Each upper arm of a small robot holds two servos, end to end and turned square to each other. This part grips one of them and meets its twin in the middle.

Measure from the shaft axis, and along the shaft from the middle between the servo's discs.

- Case: 20 mm wide, from 10 mm behind the axis to 30 mm ahead; faces at +18.5 and −20.5 mm.
- Holes for 2 mm tapping screws: front face at 19.5 (±7 across) and 26.5 (centre); rear face at 12 and 27 (±7).
- Discs 20 mm across turn with the forearm or shoulder; their undersides lie at ±22.5 mm. A boss 12.7 mm across stands on the front face.
- Twin: a flat face 35.5 mm from the axis, four 2.2 mm holes on a 14 mm circle at 45°.
- Load: 1.7 N m at stall, from either servo.
- 1,200 a year.

A U round the far end of the case reaches both faces and leaves the shaft end free to turn. It is cut and bent from 1.5 mm aluminium 5052-H32. The inside is 39.4 mm for a case of 39, so it still slides on after coating.

Three screws hold the front cheek and four the rear. At stall the rear four alone would take 1,700 / (4 × 10.3) = 41 N each.

The front cheek ends in a 10 mm radius, 9.5 mm from the axis, clear of the boss. The rear cheek starts at 8.5 mm and passes 0.3 mm under the disc.

The web's inner face lies 4 mm beyond the case, which leaves room for bolt heads and nuts. Lips along both edges stiffen it against the twin's torque, and stop 0.3 mm short of the case.

The part in build123d (millimetres):

```python
"""Servo holder.

The sizes of legs, torso and circuit board, and everything from SIDE_NAMES to the last cable, belong to the rest of the robot and don't shape this part.
"""

from math import atan2, cos, degrees, hypot, radians, sin, tan
from build123d import *

SHEET = 1.5
BEND = 2 * SHEET
FORK_PLAY = 0.2
M2_CLEAR = 2.2
M2_MEDIUM = 2.4
SERVO_WIDTH = 20
SERVO_TOP, SERVO_REAR = 18.5, -20.5
SERVO_MIDDLE = (SERVO_TOP + SERVO_REAR) / 2
HOLE_ROW, HOLE_BOSS, HOLE_NEAR, HOLE_MID, HOLE_SINGLE, HOLE_FAR = 7, 7, 12, 19.5, 26.5, 27
BOSS_PAIR, NEAR_PAIR, MID_PAIR, FAR_PAIR = ([(x, -HOLE_ROW), (x, HOLE_ROW)] for x in (HOLE_BOSS, HOLE_NEAR, HOLE_MID, HOLE_FAR))
TOP_HOLES, REAR_HOLES = MID_PAIR + [(HOLE_SINGLE, 0)], NEAR_PAIR + FAR_PAIR
HORN_CIRCLE = 14
HORN_FACE = 25.5
WEB_HOLES = [(HORN_CIRCLE / 2 * cos(radians(a)), HORN_CIRCLE / 2 * sin(radians(a))) for a in range(45, 360, 90)]
CENTRE_HOLE = 8
BRACKET_WIDTH = 20
LIP = 5.2
YOKE_REACH = 25.5
HOLDER_REACH, HOLDER_REAR_END = 35.5, 8.5
THIGH_LENGTH = HOLDER_REACH + YOKE_REACH
ANKLE_X, ANKLE_Y = 22, -59
SHIN_LENGTH = hypot(ANKLE_X, ANKLE_Y)
ANKLE_HEIGHT = 3 * SHEET + SERVO_WIDTH / 2  # sole, mount and seat lie under the servo
HIP_X = 33.5
SHOULDER_Y = -3
SHOULDER_Z = 72
FRONT_Y, REAR_Y = -SERVO_TOP, -SERVO_REAR  # inner faces of the two frames
SIDE_X = 53
SIDE_INSIDE = SIDE_X - SHEET
SHOULDER_X = SIDE_INSIDE - SERVO_TOP  # origin of the shoulder pitch servo
BUSH_LIP = 1.5
HIP_WINDOW_AT = (28, 16.5)
BATTERY_Z = 44
BOARD = (88, 46, 1.6)
BOARD_Z = 60
STANDOFF = 4
BOARD_TOP = REAR_Y + STANDOFF + BOARD[2]
XT60 = (15.5, 16.3, 8.2)
XT60_PITCH = 7.2
XT60_AT = (6, -26)
XT60_PLUG_LENGTH = 8.2
PH_PITCH = 2
PH_AT = (-24.5, -33.2)
PH_MATED = 8
RIGHT, LEFT = -1, 1
POSE = {
    RIGHT: {"hip roll": 10, "hip pitch": -9, "knee": 5, "shoulder pitch": 4, "shoulder roll": 13.5, "elbow": -94.5, "wrist": -1},
    LEFT: {"hip roll": 5.5, "hip pitch": -5, "knee": 3, "shoulder pitch": 0, "shoulder roll": 11, "elbow": -91.5, "wrist": 0},
}
X, Y, Z = Vector(1, 0, 0), Vector(0, 1, 0), Vector(0, 0, 1)


class Outline(BaseSketchObject):
    """A polygon; a corner given as (x, y, r) is rounded."""

    def __init__(self, *corners, mode=Mode.ADD):
        shape = Face(Wire.make_polygon([corner[:2] for corner in corners]))
        for x, y, radius in (corner for corner in corners if len(corner) == 3):
            shape = shape.fillet_2d(radius, [shape.vertices().sort_by_distance((x, y, 0))[0]])
        super().__init__(shape, mode=mode)


def symmetric(half):
    """The corners of a whole outline from those of its right half."""
    return half + [(-x, *rest) for x, *rest in reversed(half) if x]


def setback(angle, thickness):
    """From the sharp outside corner to where a bend begins."""
    return 2 * thickness * tan(radians(angle) / 2)


def bend(start, end, leg, other_leg, thickness=SHEET):
    """The bend whose sharp outside corner would run from start to end, between legs that leave it in the two directions."""
    start, end = Vector(start), Vector(end)
    angle = 180 - leg.get_angle(other_leg)
    inward = (other_leg - leg * leg.dot(other_leg)).normalized()
    a, b = (corner + leg * setback(angle, thickness) for corner in (start, end))
    section = Face(Wire.make_polygon([a, b, b + inward * thickness, a + inward * thickness]))
    revolve(section, Axis(a + inward * 2 * thickness, inward.cross(leg)), angle)


def holes(points, diameter):
    with Locations(*points):
        Circle(diameter / 2, mode=Mode.SUBTRACT)


def web_holes(centre=(0, 0)):
    """The horn's pattern, by which two brackets, or a bracket and a horn, are screwed together."""
    holes([centre], CENTRE_HOLE)
    holes([(centre[0] + x, centre[1] + y) for x, y in WEB_HOLES], M2_CLEAR)


def lipped_web(reach, low, high):
    """The web of a U bracket whose cheeks' outer faces lie at z = low and high, with its two lips and the cheeks' bends."""
    half, lip_from, lip_to = BRACKET_WIDTH / 2, low + BEND + SHEET, high - BEND - SHEET
    with BuildPart() as web:
        with BuildSketch(Plane.YZ.offset(reach)):
            Outline(*symmetric([(half - BEND, low + BEND), (half - BEND, high - BEND)]))
            web_holes()
        extrude(amount=-SHEET)
        for side in (-1, 1):
            bend((reach, side * half, lip_from), (reach, side * half, lip_to), -side * Y, -X)
            with BuildSketch(Plane.XZ.offset(-side * half)):
                Outline((reach - BEND, lip_from), (reach - LIP, lip_from), (reach - LIP, lip_to), (reach - BEND, lip_to))
            extrude(amount=side * SHEET)
        bend((reach, -half, high), (reach, half, high), -Z, -X)
        bend((reach, -half, low), (reach, half, low), Z, -X)
    return web.part


SIDE_NAMES = {RIGHT: "right", LEFT: "left"}


def down(link, length):
    return link * Pos(0, 0, -length)


def leg_links(torso, side, lean=0):
    """Hip, thigh, shin, ankle and foot, each with its origin on the axis above it; the sole is level."""
    pose = POSE[side]
    angles = {"ankle pitch": -pose["hip pitch"] - pose["knee"], "ankle roll": side * lean - pose["hip roll"]}
    hip = torso * Pos(side * HIP_X, 0, 0) * Rot(Y=-side * pose["hip roll"])
    thigh = down(hip, 2 * YOKE_REACH) * Rot(X=pose["hip pitch"])
    shin = down(thigh, THIGH_LENGTH) * Rot(X=pose["knee"])
    ankle = down(shin, SHIN_LENGTH) * Rot(X=angles["ankle pitch"])
    foot = down(ankle, 2 * YOKE_REACH) * Rot(Y=-side * angles["ankle roll"])
    return {"hip": hip, "thigh": thigh, "shin": shin, "ankle": ankle, "foot": foot}, angles


def arm_links(torso, side):
    pose = POSE[side]
    shoulder = torso * Pos(side * (SHOULDER_X + HORN_FACE + YOKE_REACH), SHOULDER_Y, SHOULDER_Z) * Rot(X=pose["shoulder pitch"])
    upper_arm = shoulder * Rot(Y=-side * pose["shoulder roll"])
    forearm = down(upper_arm, 2 * HOLDER_REACH) * Rot(X=pose["elbow"])
    hand = down(forearm, 2 * YOKE_REACH) * Rot(Y=-side * pose["wrist"])
    return {"shoulder": shoulder, "upper arm": upper_arm, "forearm": forearm, "hand": hand}


def point(frame, at=(0, 0, 0)):
    return (frame * Pos(*at)).position


def heading(frame, way):
    return point(frame, way) - frame.position


def rounded(vector):
    return [round(value, 4) for value in vector]


def seat(link, shaft, along, at=(0, 0, 0)):
    """The frame of a servo or bracket on a link."""
    return link * Plane(at, x_dir=along, z_dir=shaft).location


stride = leg_links(Location(), LEFT)[0]["foot"].position - leg_links(Location(), RIGHT)[0]["foot"].position
LEAN = degrees(atan2(stride.Z, stride.X))
HIP_HEIGHT = ANKLE_HEIGHT - leg_links(Rot(Y=LEAN), LEFT)[0]["foot"].position.Z
TORSO = Pos(0, 0, HIP_HEIGHT) * Rot(Y=LEAN)
links = {"torso": TORSO, "head": TORSO}
for side, side_name in SIDE_NAMES.items():
    leg, ankle_angles = leg_links(TORSO, side, LEAN)
    POSE[side].update(ankle_angles)
    links.update({f"{side_name} {name}": frame for name, frame in (leg | arm_links(TORSO, side)).items()})


def across(y, way):
    """A face of the torso that looks forward (-1) or backward (1), with x to the right as seen from outside, and y up."""
    return seat(TORSO, way * Y, -way * X, (0, y, 0))


REAR = across(REAR_Y + SHEET, 1)
CONTROLLER = REAR * Pos(0, BOARD_Z, STANDOFF - SHEET)
COMPONENTS = CONTROLLER * Pos(0, 0, BOARD[2])
PH_SOCKET = COMPONENTS * Pos(*PH_AT)
POWER_WIRE = 4
SENSOR_WIRE = 1
POWER_BEND = 13
RED = "#8e1b14 rubber"
BLACK = "black rubber"
cables = []


def cable(d, finish, *stations):
    """Stations are (body, point) or (body, point, direction); a direction left out follows the arc through the neighbours."""
    through = []
    for k, (body, at, *way) in enumerate(stations):
        if not way:
            before = at - stations[k - 1][1] if k else stations[1][1] - at
            after = stations[k + 1][1] - at if k + 1 < len(stations) else before
            way = [before.normalized() * after.length + after.normalized() * before.length]
        through.append([body, rounded(at), rounded(way[0].normalized())])
    cables.append({"d": d, "finish": finish, "through": through})


def on(link, side, at, way=None):
    """A station on a link of that side, with x outward."""
    body, (x, y, z) = link if link in links else f"{SIDE_NAMES[side]} {link}", at
    station = body, point(links[body], (side * x, y, z))
    if way is None:
        return station
    x, y, z = way
    return station + (heading(links[body], (side * x, y, z)),)


def arc(side, start, way, toward, radius, angle):
    """Stations on the torso along a bend that leaves its start in one direction and curves toward the other."""
    turns = [(cos(radians(a)), sin(radians(a))) for a in range(0, angle + 1, 30)]
    return [on("torso", side, start + (toward * (1 - c) + way * s) * radius, way * c + toward * s) for c, s in turns]


def tunnel(d, x):
    """A wire's way through both battery grommets; between them it is tied down on the left hip servo."""
    front, rear = [on("torso", LEFT, (x, y, TUNNEL_Z), Y) for y in (TUNNEL_MOUTH, REAR_Y + SHEET + BUSH_LIP)]
    return [front, on("torso", LEFT, (x, -SERVO_MIDDLE, (SERVO_WIDTH + d) / 2), Y), rear]


TUNNEL_Z, TUNNEL_MOUTH, WIRE_SLANT, WIRE_LOOP_Y = HIP_WINDOW_AT[1], FRONT_Y - SHEET - BUSH_LIP, 17, 44
slant = Z.rotate(Axis.Y, WIRE_SLANT)
for finish, pole, x in ((RED, 1, 19.5), (BLACK, -1, 23.5)):
    mouth, hang = Vector(x, TUNNEL_MOUTH, TUNNEL_Z), Vector(x, WIRE_LOOP_Y, TUNNEL_Z - POWER_BEND)
    start = mouth + slant * ((BATTERY_Z - TUNNEL_Z) / slant.Z) - 10 * Y
    plug_end = Vector(pole * XT60_PITCH / 2 - XT60_AT[0], BOARD_TOP + XT60[2] / 2, BOARD_Z + XT60_AT[1] - XT60[1] - XT60_PLUG_LENGTH)
    span = Vector(plug_end.X, plug_end.Y, hang.Z) - hang
    cable(POWER_WIRE, finish, on("torso", LEFT, start, -slant), *arc(LEFT, mouth + (slant - Y) * POWER_BEND, -slant, Y, POWER_BEND, 60), *tunnel(POWER_WIRE, x),
          *arc(LEFT, hang + (Z - Y) * POWER_BEND, Y, -Z, POWER_BEND, 60), *arc(LEFT, hang, -Z, span.normalized(), span.length / 2, 180), on("torso", LEFT, plug_end, Z))
for pole, x in ((1, 15.5), (-1, 16.7)):
    plug_end = point(PH_SOCKET, (pole * PH_PITCH / 2, 0, PH_MATED))
    cable(SENSOR_WIRE, BLACK, on("torso", LEFT, (x + 9, -26, BATTERY_Z), -Z), *[on("torso", LEFT, at) for at in ((x + 7, -26, 33), (x + 1, -27, 21))], *tunnel(SENSOR_WIRE, x),
          on("torso", LEFT, (x - 1, 35, 22), (0, 1, 0.5)), on("torso", LEFT, (x + 3.5, 41, 26), X), ("torso", plug_end, heading(TORSO, -Y)))

half, flat, top, rear = BRACKET_WIDTH / 2, HOLDER_REACH - BEND, SERVO_TOP + FORK_PLAY, SERVO_REAR - FORK_PLAY
with BuildPart() as holder:
    add(lipped_web(HOLDER_REACH, rear - SHEET, top + SHEET))
    with BuildSketch(Plane.XY.offset(top)):
        with Locations((HOLE_MID, 0)):
            Rectangle(flat - HOLE_MID, BRACKET_WIDTH, align=(Align.MIN, Align.CENTER))
            Circle(half)
        holes(TOP_HOLES, M2_MEDIUM)
    extrude(amount=SHEET)
    with BuildSketch(Plane.XY.offset(rear)):
        Outline((flat, -half), (flat, half), (HOLDER_REAR_END, half, 3), (HOLDER_REAR_END, -half, 3))
        holes(REAR_HOLES, M2_MEDIUM)
    extrude(amount=-SHEET)

result = holder.part
```
